On each side of a quadcopter a battery hangs between the front and the rear rotor arm. This part carries it. 6,000 a year are needed, for both sides. Datum: the centre between the motors, x outward, y aft.

- It is fixed under flat arms that run inward at 35 degrees to x from (226, ±201). They are 17 mm wide as far as 140 mm from the motor, then widen evenly to 33 mm at 262 mm.
- Tapped M3 holes in the arms: (107.2, ±117.8) and (70.4, ±92.0).
- Battery: 66 × 160 mm, 73.5 mm deep, 1.34 kg, centred at x = 94.5. A 25 mm strap round battery and shelf holds it up.
- A tape wrap 18 mm wide goes round arm and shelf, 176 mm from the motor.
- Inside x = 48.5 the space is taken.
- Landing: 3 g. Strap and battery sleeve must not be cut.

At 3 g the battery pulls with 39 N. I take all of it at mid-span between the outer screws, 236 mm apart: 39 × 236 / 4 = 2,300 N mm. With a window 34 mm wide, the two strips left beside it are 19.5 and 21 mm. At 3 mm thick they have a section modulus of 61 mm³, so the stress is 38 MPa. 5052-H32 carries that easily, and the 108 mm long window saves about 30 g a shelf.

The plate runs from x = 51.5 to 126, and its ends lie flush with the arms' outer edges. Two slots, 34 × 15 mm, lie beyond the window. Each is widened toward its arm, over 20 mm of the arm's length, to let the tape through.

Front and rear are mirror images, so the same shelf, turned round, serves the other side. It is laser-cut, then tumbled, because the strap bends round its edges and the sleeve lies close to them.

CAD program (OpenSCAD, mm):

```openscad
// Shelf. Ties a front arm to a rear one and carries a battery; its ends lie flush with the arms.

$fn = 96;

SIDES = [1, -1];
CLEAR_M3 = 3.4;
MOTOR_X = 226;
MOTOR_Y = 201;
PLATE_T = 3;
ARM_ANGLE = 35;
ARM_W = 17;
ARM_ROOT_W = 33;
ARM_FLARE = 140;
ARM_ROOT = 262;
SHELF_SCREWS = [145, 190];
TAPES = [106, 176];
TAPE_W = 18;
SHELF_IN = 51.5;
SHELF_OUT = 126;
WINDOW_X = 88;
WINDOW_W = 34;
WINDOW_L = 108;
SHELF_SLOT_Y = 80.5;
SHELF_SLOT_L = 15;
SHELF_SLOT_R = 6;

// Airframe x and y of the point s along an arm and t toward its outer edge.
function along_arm(s, t = 0, sy = 1) =
    let (c = cos(ARM_ANGLE), n = sin(ARM_ANGLE))
    [MOTOR_X - s * c - t * n, sy * (MOTOR_Y - s * n + t * c)];

function arm_half(s) =
    ARM_W / 2 + (ARM_ROOT_W - ARM_W) / 2 * max(s - ARM_FLARE, 0) / (ARM_ROOT - ARM_FLARE);

function edge_at(x, station) =
    let (p0 = along_arm(ARM_FLARE, ARM_W / 2), p1 = along_arm(station, arm_half(station)))
    [x, p0[1] + (p1[1] - p0[1]) * (x - p0[0]) / (p1[0] - p0[0])];

end = [edge_at(SHELF_OUT, 0), along_arm(ARM_FLARE, ARM_W / 2), edge_at(SHELF_IN, ARM_ROOT)];
near = TAPES[1] - TAPE_W / 2 - 1;
far = TAPES[1] + TAPE_W / 2 + 1;
tape_way = [
    [near, -arm_half(near)],
    [far, -arm_half(far)],
    [far, -arm_half(far) - 9],
    [near, -arm_half(near) - 14]
];

module rounded_corners(r) {
    offset(r = r) offset(delta = -r) children();
}

module rounded_rectangle(w, l, r) {
    rounded_corners(r) square([w, l], center = true);
}

// Only the near corner against the arm is round; the others run into the slot.
module tape_cut(sy) {
    points = [for (p = tape_way) along_arm(p[0], p[1], sy)];
    hull() {
        rounded_corners(0.8) polygon(points);
        polygon([points[1], points[2], points[3]]);
    }
}

module outline() {
    difference() {
        rounded_corners(2)
            polygon(concat(end, [for (i = [2:-1:0]) [end[i][0], -end[i][1]]]));
        translate([WINDOW_X, 0])
            rounded_rectangle(WINDOW_W, WINDOW_L, 3);
        for (sy = SIDES) {
            translate([WINDOW_X, sy * SHELF_SLOT_Y])
                rounded_rectangle(WINDOW_W, SHELF_SLOT_L, SHELF_SLOT_R);
            tape_cut(sy);
            for (s = SHELF_SCREWS)
                translate(along_arm(s, 0, sy))
                    circle(d = CLEAR_M3);
        }
    }
}

linear_extrude(height = PLATE_T) outline();
```
